This is the outermost guard of a crawler's running gear, and the robot is also lifted by it. With x from its middle and z up from the floor, it lies on an 8 mm plate of the same outline and takes M12 bolts at x = −90, 0 and 90, z = 162, and at x = 103, z = 62; two lifting lugs stand on its top edge at x = ±190, each with two M8 bolts 50 mm apart and an 800 N pull, and a nameplate has M5 screws at x = ±129, z = 112. The drive wheel's nut at x = 232 and the idler's oil plug near x = −237, both about 113 mm up, must stay visible; the track's lower run lies up to z = 22, walls and kerbs scrape the outer face, and 200 are made a year.

The lug bolts enter the top edge, and that sets the thickness: 15.88 mm leaves 3.9 mm of steel each side of M8, with threads 18 mm deep. The same plate takes scrapes without help, so plain S235 is enough.

The outline is 580 mm long and covers both wheel axes. It runs from z = 48, which leaves the lower run open for stones to fall out, to z = 198. Corners of 64 and 59 mm radius slide along a kerb instead of catching it. The top edge dips to z = 180 between the lugs. The 59 mm of the top corners keeps the edge flat to x = ±231, and the lug's 81 mm foot ends at ±230.5. Corners of 75 mm would begin at x = ±215, right at the outer lug bolts, so half of each bolt's seat would fall away and the foot would end 1.6 mm clear of the edge. The foot stands on the 8 mm plate too, so that plate's designer is asked for the same 59 mm.

A 56 mm porthole at x = ±226, drawn to a point toward the middle, shows the nut at one end and the oil plug at the other.

The plate is laser-cut, and both rims get a 1.5 mm chamfer: the same plate serves left and right, so either face may be the outer one, whose rim hands and hoses meet. Holes narrower than the plate is thick are drilled in a jig: 13.5 mm for the M12 bolts, and the threads.

CAD program (CadQuery, mm):

```python
"""Outer plate, drawn flat: X along it from its middle, Y up from the floor, Z through its thickness."""

import math
import cadquery as cq

PLATE_16 = 15.88
SIDES = (1, -1)  # the plate's two ends, toward +x and -x
PITCH = {5: 0.8, 6: 1, 8: 1.25, 10: 1.5, 12: 1.75, 16: 2}
CLEARANCE = {5: 5.5, 6: 6.6, 8: 9, 10: 11, 12: 13.5, 16: 17.5}
SIDE_L = 580
SIDE_BOTTOM = 48
SIDE_TOP = 198
SIDE_TOP_R, SIDE_BOTTOM_R, SIDE_CHAMFER = 59, 64, 1.5  # the top corners begin beyond the lugs' feet
DIP_Z, DIP_FLOOR, DIP_MOUTH, DIP_R = 180, 236, 270, 14
PORTHOLE_X, PORTHOLE_Z, PORTHOLE_D, PORTHOLE_TIP = 226, 112, 56, 186
SIDE_BOLT_PITCH, SIDE_BOLT_Z, POST_AT = 90, 162, (103, 62)
DECK_BOLTS = [(k * SIDE_BOLT_PITCH, SIDE_BOLT_Z) for k in (-1, 0, 1)]
SIDE_BOLTS = [*DECK_BOLTS, POST_AT]
NAMEPLATE_SCREWS = (-129, 129)
LUG_X = 190
LUG_BOLT_PITCH = 50
LUG_BOLTS = [end * LUG_X + k * LUG_BOLT_PITCH / 2 for end in (1, -1) for k in (1, -1)]
LUG_TAP_DEPTH = 18


def tan(angle):
    return math.tan(math.radians(angle))


def tap_drill(d, pitch=None):
    """The stock drill for a thread: in tenths to 13, then in halves."""
    core = d - (pitch or PITCH[d])
    return round(2 * core) / 2 if core > 13 else round(core + (0.001 if core < 10 else -0.001), 1)


def drilled_depth(d, depth, pitch=None):
    return depth + 3 * (pitch or PITCH[d])


def tapped(d, depth, at):
    """The room of a blind tapped hole, from the point downward along Y."""
    core, floor = tap_drill(d), drilled_depth(d, depth)
    return (
        cq.Workplane("XY", origin=at)
        .polyline([
            (0, 0), (d / 2, 0), (d / 2, -depth), (core / 2, -depth),
            (core / 2, -floor), (0, -floor - core / 2 / tan(59)),
        ])
        .close()
        .revolve(360, (0, 0), (0, 1))
    )


def porthole(end):
    """A round opening drawn out to a rounded tip toward the plate's middle."""
    radius, tip, tip_r = PORTHOLE_D / 2, PORTHOLE_X - PORTHOLE_TIP, 2
    slope = math.atan2(24, tip)  # between the tip's flank and the middle line
    meet = math.pi / 2 - slope - math.acos(tip * math.sin(slope) / radius)  # where the flank meets the circle
    tip_center = tip - tip_r / math.sin(slope)

    def at(u, v):
        return (end * (PORTHOLE_X - u), PORTHOLE_Z + v)

    u, v = radius * math.cos(meet), radius * math.sin(meet)
    tip_u, tip_v = tip_center + tip_r * math.sin(slope), tip_r * math.cos(slope)
    return (
        cq.Workplane("XY")
        .moveTo(*at(u, v))
        .lineTo(*at(tip_u, tip_v))
        .threePointArc(at(tip_center + tip_r, 0), at(tip_u, -tip_v))
        .lineTo(*at(u, -v))
        .threePointArc(at(-radius, 0), at(u, v))
        .close()
        .extrude(PLATE_16)
    )


half = [(SIDE_L / 2, SIDE_BOTTOM), (SIDE_L / 2, SIDE_TOP), (DIP_MOUTH / 2, SIDE_TOP), (DIP_FLOOR / 2, DIP_Z)]

plate = (
    cq.Workplane("XY")
    .polyline(half + [(-x, y) for x, y in half[::-1]])
    .close()
    .extrude(PLATE_16)
    .edges("|Z except (<X or >X)").fillet(DIP_R)
    .edges("|Z and (<X or >X)").edges(">Y").fillet(SIDE_TOP_R)
    .edges("|Z and <Y").fillet(SIDE_BOTTOM_R)
)
for end in SIDES:
    plate = plate.cut(porthole(end))
plate = plate.faces("|Z").edges().chamfer(SIDE_CHAMFER)

bolt_holes = cq.Workplane("XY").pushPoints(SIDE_BOLTS).circle(CLEARANCE[12] / 2).extrude(PLATE_16)
screw_holes = (
    cq.Workplane("XY")
    .pushPoints([(x, PORTHOLE_Z) for x in NAMEPLATE_SCREWS])
    .circle(5 / 2)
    .extrude(PLATE_16)
)
plate = plate.cut(bolt_holes).cut(screw_holes)
for x in LUG_BOLTS:
    plate = plate.cut(tapped(8, LUG_TAP_DEPTH, (x, SIDE_TOP, PLATE_16 / 2)))

result = plate
```
